- Step-up gear in the speed brake of a toy's clockwork motor; about 1,000 rpm, at most about 0.8 N mm.
- Datum: inner face of the case floor, heights upward.
- Bearings: 1.6 mm holes in the floor (1.2 mm thick) and in a plate from 6.6 to 7.8 mm, which is put on blind over several spindles at once. Above the plate is free space.
- Driver: acetal wheel, module 0.3, 35 teeth, 20°, shift -0.4, 6.6 mm away, height 0.3 to 1.8. On the same axis are a pinion of 2.3 mm tip radius up to 3.6 mm, and above that a 2 mm spindle.
- Driven: acetal pinion, module 0.3, 9 teeth, shift +0.4, 6.45 mm away, height 3.8 to 6.4.
- 200,000 a year.

From the distances, the input pinion has 2 x 6.6 / 0.3 - 35 = 9 teeth and the output wheel 2 x 6.45 / 0.3 - 9 = 34. A 9-tooth pinion of this module is only 2.07 mm across its roots, so a 2 mm steel shaft through it would leave no wall. The gear therefore brings its own 2 mm spindle and 1.5 mm pivots, all in one moulding. At 0.8 N mm plastic is strong enough, and nylon suits its two acetal mates.

The pinion runs from 0.3 to 3.9 mm, well past its driver. That lifts the wheel over the neighbour's larger pinion, to where only the 2 mm spindle stands; the wheel passes it with about 0.24 mm. The wheel is 1.3 mm thick, which is ample for the load.

The upper pivot ends in a 0.45 mm point, so it finds its hole when the plate goes on. The point stands free above the plate, and there the gate does no harm.

The model, in CadQuery:

```python
"""Third gear. z = 0 lies 6 mm above the inner face of the case floor, z up; the partition is the upper bearing plate."""

import math
import cadquery as cq

END_PLAY = 0.1
PIVOT_D, PIVOT_POINT, SPINDLE_D = 1.5, 0.45, 2
CASE_OUT = 7.2
CASE_IN = 6
PARTITION_Z = (0.6, 1.8)
PIVOT_TOP_Z = PARTITION_Z[1] + PIVOT_POINT
UPPER = (-2.1, 0.4)
LOWER = (-5.7, -4.2)
THIRD_WHEEL_Z = (UPPER[0], UPPER[0] + 1.3)
FLOOR_Z = -CASE_IN + END_PLAY
PRESSURE_ANGLE, BACKLASH, SHIFT = 20, 0.15, 0.4  # backlash and shift in modules
# module, count, shift, addendum, dedendum
THIRD_WHEEL = (0.3, 34, -SHIFT, 1.25, 1.25)
FAST_PINION = (0.3, 9, SHIFT, 0.9, 1.45)


def polar(radius, angle):
    return radius * math.cos(math.radians(angle)), radius * math.sin(math.radians(angle))


def slope(angle):
    return math.tan(math.radians(angle))


def toothed(teeth, z0, z1):
    """Involute teeth, the first on +x."""
    module, count, shift, addendum, dedendum = teeth
    pitch = module * count / 2
    base = pitch * math.cos(math.radians(PRESSURE_ANGLE))
    root = pitch - module * (dedendum - shift)
    tip = pitch + module * (shift + addendum)

    def flank(radius):
        angle = math.acos(min(base / radius, 1))
        at_pitch = (math.pi / 2 + 2 * shift * slope(PRESSURE_ANGLE) - BACKLASH / 2) / count
        return math.degrees(at_pitch + slope(PRESSURE_ANGLE) - math.radians(PRESSURE_ANGLE) - math.tan(angle) + angle)

    step = 360 / count
    outline = cq.Workplane("XY", origin=(0, 0, z0))
    for k in range(count):
        near, far = [[polar(r, k * step + side * flank(r)) for r in (root, base, (base + tip) / 2, tip)] for side in (-1, 1)]
        outline = outline.lineTo(*near[0]) if k else outline.moveTo(*near[0])
        outline = (
            outline.lineTo(*near[1])
            .threePointArc(near[2], near[3])
            .lineTo(*far[3])
            .threePointArc(far[2], far[1])
            .lineTo(*far[0])
        )
    return outline.close().extrude(z1 - z0)


def pivots(top=PIVOT_TOP_Z):
    """A moulded spindle with a pivot at each end; the upper one is pointed, and finds its hole in the partition."""
    bottom = -CASE_OUT + END_PLAY
    pins = (
        cq.Workplane("XY", origin=(0, 0, bottom))
        .circle(PIVOT_D / 2)
        .extrude(top - bottom)
        .faces("<Z").edges().chamfer(0.2)
        .faces(">Z").edges().chamfer(PIVOT_POINT)
    )
    spindle = cq.Workplane("XY", origin=(0, 0, FLOOR_Z)).circle(SPINDLE_D / 2).extrude(UPPER[1] + END_PLAY - FLOOR_Z)
    return spindle.union(pins)


result = (
    toothed(THIRD_WHEEL, *THIRD_WHEEL_Z)
    .union(toothed(FAST_PINION, LOWER[0], THIRD_WHEEL_Z[0]))
    .union(pivots())
)
```
